- Seals a cast cover to the side of a robot's wrist, over a belt drive.
- Datum: the tilt axis, x along the arm.
- Both rims are flat, 12 wide, and share an outline: a half circle of radius 68 around the datum, edges at ±68 as far as x = 118, narrowing to ±62 at x = 243, then a bowed end at x = 268.
- M4 screws at (-61, 0), (65, ±61), (204, ±57) and (261, 0).
- The closed joint is 0.8 mm thick.
- The rims' inner edges are as cast and may be slightly displaced.
- Dust and splash, IP54; opened to adjust belts.
- Two per arm: 1000 a year.

The rim is long and only six screws press on it, so the seal has to be soft and wide. I chose a soft cork rubber (cork bound with NBR), 1 mm thick, which the screws squeeze to 0.8 mm. They couldn't do that to solid NBR. Solid rubber keeps its volume, and so wide and thin a band can hardly flow sideways: even at 50 Shore A, a squeeze of a fifth takes about 17 MPa, or 160 kN on the band's 9700 mm². Six M4 screws give about 20 kN, and the joint would stay near 0.97 mm.

The cork rubber gives by a fifth at about 2 MPa, which is 3.2 kN a screw. It takes a set, so a new one goes in whenever the cover has been off.

The outer edge lies 0.5 mm inside the rim's outline, so the squeezed cork rubber, which hardly spreads, doesn't stand out from the side of the wrist. Solid rubber squeezed to 0.8 mm would spread by about 1.5 mm to each side. The inner edge reaches 0.8 mm past the 12 mm rim, which keeps the land covered where a cast edge has shifted. The band is then 12.3 mm wide and has room for 4.5 mm screw holes.

The shape is symmetrical about the arm's axis, so the same piece fits either side. One steel-rule die cuts outline, opening and holes together. Cord in a groove would need a milled path in every casting.

CAD program (build123d, mm):

```python
"""Cover gasket."""

from functools import cache
from math import radians, sin, tan
from build123d import *

CLEARANCE = {3: 3.4, 4: 4.5, 5: 5.5, 6: 6.6, 8: 9, 10: 11, 12: 13.5}
CENTRE = ((0, 0),)


def eased(points):
    """The corners (u, v, r) of an outline, as (start, middle, end) of each: r > 0 rounds it, r < 0 chamfers it."""
    out = []
    for before, here, after in zip(points[-1:] + points[:-1], points, points[1:] + points[:1]):
        p, r = Vector(*here[:2]), here[2] if len(here) > 2 else 0
        a, b = (Vector(*before[:2]) - p).normalized(), (Vector(*after[:2]) - p).normalized()
        half = radians(a.get_angle(b)) / 2
        back = r / tan(half) if r > 0 else -r
        out.append((p + a * back, p + (a + b).normalized() * (r / sin(half) - r) if r > 0 else None, p + b * back))
    return out


def outline(points, plane=Plane.XY):
    """A sketch through corners, which may be rounded or chamfered."""
    points = list(points)
    if sum(a[0] * b[1] - a[1] * b[0] for a, b in zip(points, points[1:] + points[:1])) < 0:
        points.reverse()
    turns = eased(points)
    with BuildSketch(plane) as sketch:
        with BuildLine():
            for (start, middle, end), following in zip(turns, turns[1:] + turns[:1]):
                if middle is not None:
                    ThreePointArc(start, middle, end)
                elif (end - start).length > 1e-6:
                    Line(start, end)
                if (following[0] - end).length > 1e-6:
                    Line(end, following[0])
        make_face()
    return sketch.sketch


CHEEK = 68
FORK_KNEE, FORK_CORNER, FORK_END = 118, (243, 62), 268
RIM = 12
COVER_SPOTS = ((-61, 0), (65, 61), (65, -61), (204, 57), (204, -57), (261, 0))


def fork_outline(y, inset=0, radius=CHEEK, corner=FORK_CORNER, end=FORK_END):
    """The outline of the fork and its covers, seen from the side."""
    r, (x, z) = radius - inset, (corner[0] - inset * 0.6, corner[1] - inset)
    with BuildSketch(Plane.XZ.offset(-y)) as sketch:
        with BuildLine():
            ThreePointArc((0, r), (-r, 0), (0, -r))
            Polyline((0, -r), (FORK_KNEE, -r), (x, -z))
            ThreePointArc((x, -z), (end - inset, 0), (x, z))
            Polyline((x, z), (FORK_KNEE, r), (0, r))
        make_face()
        fillet(sketch.vertices().group_by(Axis.X)[-1], 8)
    return sketch.sketch


def sheet(thickness, edge, *holes):
    """A flat piece on z = 0. edge: its corners, its diameter or a sketch; holes: (places, shape), with the shape given in the same ways."""
    with BuildPart() as part:
        with BuildSketch():
            for spots, shape, mode in ((CENTRE, edge, Mode.ADD), *((*hole, Mode.SUBTRACT) for hole in holes)):
                with Locations(*spots):
                    if isinstance(shape, (int, float)):
                        Circle(shape / 2, mode=mode)
                    else:
                        add(outline(shape) if isinstance(shape, list) else shape, mode=mode)
        extrude(amount=thickness)
    return part.part


GASKET_SHEET = 1  # soft cork rubber, squeezed to 0.8 in the closed joint


@cache
def make_cover_gasket():
    edge, opening = (Plane.XZ.to_local_coords(fork_outline(0, inset)) for inset in (0.5, RIM + 0.8))
    return sheet(GASKET_SHEET, edge, (CENTRE, opening), (COVER_SPOTS, CLEARANCE[4]))


result = make_cover_gasket()
```
